On each side of a 120 kg robot, a rocking arm shares the load between a driven wheel and a tail castor. Design that arm; 600 a year, one for each side.

Datum: the driven wheel's axis, on the arm's centre line. Aft and outboard are positive.
- Wheel clamp, under the arm: 50 x 28.6, two M6 screws from below at 16 fore and aft, 6.7 outboard.
- Pivot block, under the arm: centred 75 aft, M6 threads on 30 x 24.
- Castor, under the arm: plate 60 x 60 centred 235 aft and 32 outboard, M6 screws from below on 46 x 46, trail 25.
- Buffer screw, M6 from above: 188 aft, 39 outboard.
- Between 134 and 137 aft the arm passes a window 46 wide and 22 high, and swings 5 degrees each way. It is fitted from the tail.
- Upward loads: 300 N at the wheel, 57 outboard; 141 N at the castor.
- Drive: 15 N m at the most on the 170 mm wheel, so the floor pushes it forward with 176 N, 106 under the middle of the arm's thickness.

All four neighbours meet the arm on level faces, so it can be a flat plate. I laser cut it from 8 mm C45, then drill and tap it in a jig and zinc plate it.

The window sets the middle: 42 wide leaves 2 mm a side, and 8 thick still clears it at 5 degrees. Behind the window the plate flares outboard into a 64 mm pad for the castor. The narrow end goes in first.

In bending, the worst section is the front pair of pivot holes, 60 aft, when the motor pulls its hardest. 300 N x 60 mm + 176 N x 106 mm = 36.7 N m acts on 28.8 x 7.94 squared / 6 = 303 mm3: 121 MPa. At the rear pair, 90 aft, the standing load with the castor trailing gives 141 N x 170 mm = 24 N m, or 79 MPa. C45 yields at some 340 MPa, which leaves room for the wheel's and the castor's twist and for knocks.

The pivot's four holes are plain, because its block is threaded. All others are tapped M6 right through, with nearly eight turns. With no bends and no blind holes, the same arm turned over serves the other side.

The model, in build123d:

```python
"""Bogie arm. A flat bar on the pivot block, with the wheel carrier under its nose end and the tail castor under the other; the block's four holes are plain, the others tapped.
x runs aft from the wheel's axis. y runs from the robot's middle: the arm's centre line lies at y = -111, and outboard is toward -y. z = 0 is the middle of the thickness."""

from build123d import *

BAR = 7.94
CLEAR = {3: 3.4, 4: 4.5, 5: 5.5, 6: 6.6, 8: 9}
CASTOR_HEIGHT = 128
WHEEL_D = 170
TRACK = 336
AXLE_Z = WHEEL_D / 2
STUB_FLATS = 14
STUB_Z = -36
PIVOT_X, PIVOT_Z = 75, 70  # the pivot lies low, so that the wheel's thrust takes little of its load away
BOGIE_Z = 102
BOGIE_W = 42
BOGIE_FLARE_X = 148
BOGIE_Y, BOGIE_TOP = TRACK / 2 + STUB_Z - BOGIE_W / 2, BOGIE_Z + BAR
CARRIER_L = 50
CARRIER_W = 28.575
CARRIER_Y = TRACK / 2 + STUB_Z - CARRIER_W / 2
CLAMP_SCREW_X = 16
CAP_T = 12.7
CAP_Z = AXLE_Z - STUB_FLATS / 2
PIVOT_BLOCK_PITCH = (30, 24)
PIVOT_DROP = BOGIE_Z - PIVOT_Z
BUFFER_X = 188
BUFFER_Y = 150
BUFFER_D = 25
BUFFER_STUD_L = 40
BUFFER_WASHER = (25, 6.4, 1.5)
CASTOR_X, CASTOR_Y, CASTOR_PLATE_T = 225, 135, 5  # the first two place the robot's nose castors, which stand apart from this arm
TAIL_CASTOR_X, TAIL_CASTOR_Y = 235, 143
CASTOR_PLATE = (72, 56)
TAIL_CASTOR_PLATE = (60, 46)
UP = (0, 0, 1)
DOWN = (0, 0, -1)
AFT = (1, 0, 0)
BOTH = (-1, 1)


def facing(point, way):
    """A place at point whose z looks along way and whose x lies level."""
    level = Vector(UP).cross(Vector(way))
    return Plane(point, level if level.length > 0.01 else AFT, way).location


def grid(place, x, y):
    return [place * Pos(i * x / 2, j * y / 2) for i in BOTH for j in BOTH]


def holes(places, d, reach=8):
    with Locations(*places):
        Cylinder(d / 2, 2 * reach, mode=Mode.SUBTRACT)


def outline(corners):
    """A sketch through corners (x, y) or (x, y, radius)."""
    with BuildSketch() as sketch:
        Polygon(*(corner[:2] for corner in corners), align=None)
        for x, y, radius in (corner for corner in corners if len(corner) == 3):
            fillet(sketch.vertices().sort_by_distance((x, y, 0))[0], radius)
    return sketch.sketch


CLAMP_SCREWS = [facing((end * CLAMP_SCREW_X, side * CARRIER_Y, CAP_Z - CAP_T), DOWN) for side in BOTH for end in BOTH]
PIVOTS = [facing((PIVOT_X, side * BOGIE_Y, PIVOT_Z), (0, side, 0)) for side in BOTH]
PIVOT_BLOCKS = [Pos(pivot.position) for pivot in PIVOTS]
PIVOT_BLOCK_HOLES = grid(Pos(0, 0, PIVOT_DROP), *PIVOT_BLOCK_PITCH)
PIVOT_BLOCK_SCREWS = [place * hole * Pos(0, 0, BAR) for place in PIVOT_BLOCKS for hole in PIVOT_BLOCK_HOLES]
BUFFER_STUDS = [Pos(BUFFER_X, side * BUFFER_Y, BOGIE_TOP) for side in BOTH]
BUFFER_WASHERS = [stud * Pos(0, 0, BUFFER_STUD_L) for stud in BUFFER_STUDS]
BUFFER_SCREWS = [washer * Pos(0, 0, BUFFER_WASHER[2]) for washer in BUFFER_WASHERS]
CASTORS, TAIL_CASTORS = ([Pos(x, side * y, z) * Rot(0, 0, 90 * side) for side in BOTH] for x, y, z in ((-CASTOR_X, CASTOR_Y, CASTOR_HEIGHT), (TAIL_CASTOR_X, TAIL_CASTOR_Y, BOGIE_Z)))
NOSE_CASTOR_SCREWS, TAIL_CASTOR_SCREWS = ([hole for castor in castors for hole in grid(castor * facing((0, 0, -CASTOR_PLATE_T), DOWN), pitch, pitch)]
                                          for castors, (_, pitch) in ((CASTORS, CASTOR_PLATE), (TAIL_CASTORS, TAIL_CASTOR_PLATE)))

nose, inner, outer, pad = -CARRIER_L / 2, BOGIE_W / 2 - BOGIE_Y, -BOGIE_W / 2 - BOGIE_Y, TAIL_CASTOR_PLATE[0] / 2 + 2
corners = [(nose, inner, 4), (nose, outer, 4), (BOGIE_FLARE_X, outer, 20), (BUFFER_X - BUFFER_D / 2, -TAIL_CASTOR_Y - pad, 20), (TAIL_CASTOR_X + pad, -TAIL_CASTOR_Y - pad, 8),
           (TAIL_CASTOR_X + pad, pad - TAIL_CASTOR_Y, 8), (TAIL_CASTOR_X - pad, pad - TAIL_CASTOR_Y, 20), (BOGIE_FLARE_X, inner, 20)]
with BuildPart() as arm:
    extrude(outline(corners), BAR / 2, both=True)
    for screws, d in ((CLAMP_SCREWS + BUFFER_SCREWS + TAIL_CASTOR_SCREWS, 6), (PIVOT_BLOCK_SCREWS, CLEAR[6])):
        holes([Pos(screw.position.X, screw.position.Y) for screw in screws if screw.position.Y < 0], d)

result = arm.part
```
